- Fixed cover over the last reducer of a robot arm, up to the turning tool flange.
- Datum: the plane where the reducer's flange seats, z 0; z runs toward the tool.
- Housing behind: Ø90, with its face at z −3.
- Reducer and motor flanges: Ø84, from z −3 to 7. Screw heads on a Ø74 circle reach z 10, Ø79.5 over all.
- Turning cup and tool flange: Ø66 from z 21.5 to 42.5. They are mounted first, so the cover has to pass over them.
- A felt ring, 73.9 × 64.4 × 4, is carried by the cover and rubs on the cup.
- Takes no drive load, but hands and knocks; dust and splashes, IP54.
- Must come off without disturbing the drive.
- One per arm, 150 a year.

The cover has to come off over a 66 mm flange and still close on it. I give it a 67 mm mouth, which leaves 0.5 mm all round, and put the felt just behind, in a 74 mm bore. The felt does the sealing; the narrow mouth keeps coarse dirt off it.

All its surfaces are round, so it is turned from 6061 tube. The rear fits over the 84 mm flanges with 0.03 mm a side and stops on the reducer's front face. Its outside is 90 mm, flush with the housing. Inside, the bore stays 82 mm wide up to z 10.5, past the screw heads, and only then tapers to 74 mm in the neck, which is 80 mm outside. Both ends have walls of about 3 mm.

Three M3 set screws press on the reducer's flange from the side. They have six turns of thread in the wall, enough for a cover, and none of the drive's own screws is touched. Two small drilled marks sit on the neck.

The model, in build123d:

```python
"""Nose. Covers the last reducer, and closes on the tool flange."""

from build123d import *

class Sizes:
    """The named sizes of one part of the product."""

    def __init__(self, **sizes):
        vars(self).update(sizes)


WRIST_OFFSET = 113
FLANGE_REACH = 102
GLUE_GAP = 0.06
LEAD_IN = 0.5
DRILL_POINT = 0.3  # of a 118 degree drill, in diameters
LARGE = Sizes(  # axes 1 to 3
    name="Large", size=25, series="high-torque ", rated=140, peak=204, peak_amps=21, nm_per_amp=0.15,
    flange_d=115, flange_t=9, pcd=102, hold_pcd=102, screw=4, flange_screw=20, body_d=90, body_z=-27.5,
    out_z=21, out_d=76, out_pcd=57, out_thread=5, out_screw=20, hollow_d=29, spindle_d=35, input_d=42, input_z=-33.5, input_pcd=35.5,
    can_d=94, can_rear_d=90, wall_z=-65, can_z=-73.5, stator_d=85, gap_d=63, stack=23, stack_z=-35.5, coils=5.5, hub_d=51, motor_nm=2.4,
    bearing=6805, journal_d=25, race_d=28.8, seat_d=37, bearing_w=7, shaft_bore=21.5, tube_d=20, tube_bearing=6704, tube_seat_d=27,
    brake_d=66, brake_t=16, brake_pcd=56, brake_nm=2.4, ring_d=38, post=25, post_pcd=76, lead_d=6, board_d=88,
    power_r=32, power_angle=52, bus_r=36.5, phase_pitch=3.5, bow=10,
    disc_t=4, recess=2, floor=7, way_d=44, collar=26, ring_t=12, thrust_t=2,
    grams=dict(case=1428, output=420, input=200, stack=291, coils=170, rotor=191, brake=250, disc=18, hub=5, race=2, ring=16, reader=5))
SMALL = Sizes(  # axes 4 to 6
    name="Small", size=17, series="", rated=24, peak=54, peak_amps=9, nm_per_amp=0.095,
    flange_d=84, flange_t=7, pcd=74, hold_pcd=76, screw=3, flange_screw=16, body_d=64, body_z=-28.5,
    out_z=20, out_d=54, out_pcd=40, out_thread=3, out_screw=12, hollow_d=19, spindle_d=24, input_d=32, input_z=-35.5, input_pcd=25.5,
    can_d=68, can_rear_d=65, wall_z=-54.5, can_z=-61, stator_d=60, gap_d=43, stack=10, stack_z=-39, coils=4.5, hub_d=33, motor_nm=0.5,
    bearing=6803, journal_d=17, race_d=19.9, seat_d=26, bearing_w=5, shaft_bore=13, tube_d=12, tube_bearing=6701, tube_seat_d=18,
    brake_d=44, brake_t=12, brake_pcd=36, brake_nm=0.5, ring_d=28, post=20, post_pcd=51, lead_d=5, board_d=65,
    power_r=23.5, power_angle=41.5, bus_r=26.8, phase_pitch=3.96, bow=7,
    disc_t=3, recess=1.5, floor=5, way_d=30, collar=24, ring_t=10, thrust_t=0,
    grams=dict(case=680, output=200, input=120, stack=68, coils=70, rotor=54, brake=90, disc=5, hub=4, race=1, ring=9, reader=3))
SEAT = -3  # the housing's face, under the can's flange
BOARD_T = 1.6
READER_T = 2
OUTPUT_RING_T = 5
AIR_GAP = 0.5
for _drive in (LARGE, SMALL):
    _drive.disc_z = _drive.out_z + _drive.disc_t  # where the next link seats
    _drive.nose_z = _drive.disc_z - _drive.recess  # that link's foremost face
    _drive.head_z = _drive.disc_z + _drive.floor  # where its screws bear
    _drive.board_z = _drive.can_z - _drive.post  # the board's front face
    _drive.rear_z = _drive.board_z - BOARD_T
    _drive.ring_z = _drive.board_z + READER_T + AIR_GAP  # the face of the motor's encoder ring
    _drive.plug_r = _drive.board_d / 2 - 5.5  # plugs on its front face
    _drive.tube_z = _drive.rear_z - READER_T - AIR_GAP - OUTPUT_RING_T
MARK_D = 2.5  # the small drilled dimples on the links
WRIST = Sizes(d=104, cross=-42, cap_z=-82, crown=-102, boss_d=34, mouth_d=78, screw_pcd=88, spigot_d=72, reach=80, land=24, dimple_pcd=70, dimple_angle=60)
HEAD = Sizes(d=102, cross=-53, front_d=90, end=-112, blend=15, lid_y=39, lid_d=68, lid_z=-58, mouth_d=48, screw_pcd=58, neck_d=80, nose=37, seam=18, marks=(0, -34), mark_z=32)
HEAD.reach = WRIST_OFFSET + WRIST.cross - SMALL.collar
FLANGE = Sizes(cup_d=66, bore_d=52, t=10, face=FLANGE_REACH + HEAD.cross, screw_z=35.3, d=63, rim=6, pilot_d=31.5, pcd=50, pin_d=6)  # ISO 9409-1-50-4-M6
UP = (Align.CENTER, Align.CENTER, Align.MIN)
DOWN = (Align.CENTER, Align.CENTER, Align.MAX)


def outline(points, plane=Plane.XZ):
    """A closed sketch through the points; a third number rounds that corner."""
    with BuildSketch(plane) as sketch:
        with BuildLine():
            Polyline([p[:2] for p in points], close=True)
        make_face()
        for u, v, radius in (p for p in points if len(p) == 3):
            fillet(sketch.vertices().sort_by_distance((u, v, 0))[0], radius)
    return sketch.sketch


def spun(points, at=Plane.XY, mode=Mode.ADD):
    """Revolves (radius, height) points about the normal of a plane."""
    section = Plane(at.origin, x_dir=at.x_dir, z_dir=-at.y_dir)
    revolve(outline(points, section), Axis(at.origin, at.z_dir), mode=mode)


def sink(places, d, depth, above=0, head=0, cone=0):
    """Holes down the z of each place, cleared above it to the head's diameter, or countersunk to the cone's."""
    with Locations(*places):
        Cylinder(d / 2, depth, align=DOWN, mode=Mode.SUBTRACT)
        if above:
            Cylinder((head or d) / 2, above, align=UP, mode=Mode.SUBTRACT)
        if cone:
            with Locations((0, 0, 1.5)):
                Cone(d / 2, cone / 2 + 1.5, (cone - d) / 2 + 1.5, align=DOWN, mode=Mode.SUBTRACT)


def blind_holes(places, d, depth):
    """Blind holes down the z of each place, ending in the drill's point."""
    for place in places:
        spun([(0, 0), (d / 2, 0), (d / 2, -depth), (0.05, -depth - DRILL_POINT * d), (0, -depth - DRILL_POINT * d)], Plane(place), Mode.SUBTRACT)


def dimples(places):
    """Small drilled marks on a curved skin."""
    blind_holes(raised(places, 1), MARK_D, 2)


def circle(pcd, count, z=0, start=0, at=Plane.XY):
    """Places on a bolt circle, facing along the plane's normal."""
    return [at.location * Rot(0, 0, start + 360 * k / count) * Pos(pcd / 2, 0, z) for k in range(count)]


def rim(d, count, z, start=0, at=Plane.XY):
    """Places round a barrel, facing outward."""
    return [place * Rot(0, 90, 0) for place in circle(d, count, z, start, at)]


def raised(places, height):
    return [place * Pos(0, 0, height) for place in places]


NOSE_SCREWS = rim(SMALL.flange_d + 6, 3, SMALL.flange_t / 2, 45)

r, seat, neck, mouth = HEAD.front_d / 2, (SMALL.flange_d + GLUE_GAP) / 2, HEAD.neck_d / 2, FLANGE.cup_d / 2 + 0.5
with BuildPart() as nose:
    spun([(seat + LEAD_IN, SEAT), (r, SEAT), (r, 7), (neck + 1, HEAD.seam), (neck, HEAD.seam), (neck, HEAD.nose, 4), (mouth, HEAD.nose), (mouth, HEAD.nose - 4),
          (neck - 3, HEAD.nose - 7), (neck - 3, HEAD.seam), (seat - 1, 10.5), (seat - 1, SMALL.flange_t), (seat, SMALL.flange_t), (seat, SEAT + LEAD_IN)])
    sink(NOSE_SCREWS, 3, 4)
    dimples([rim(HEAD.neck_d, 1, HEAD.mark_z, angle)[0] for angle in HEAD.marks])

result = nose.part
```
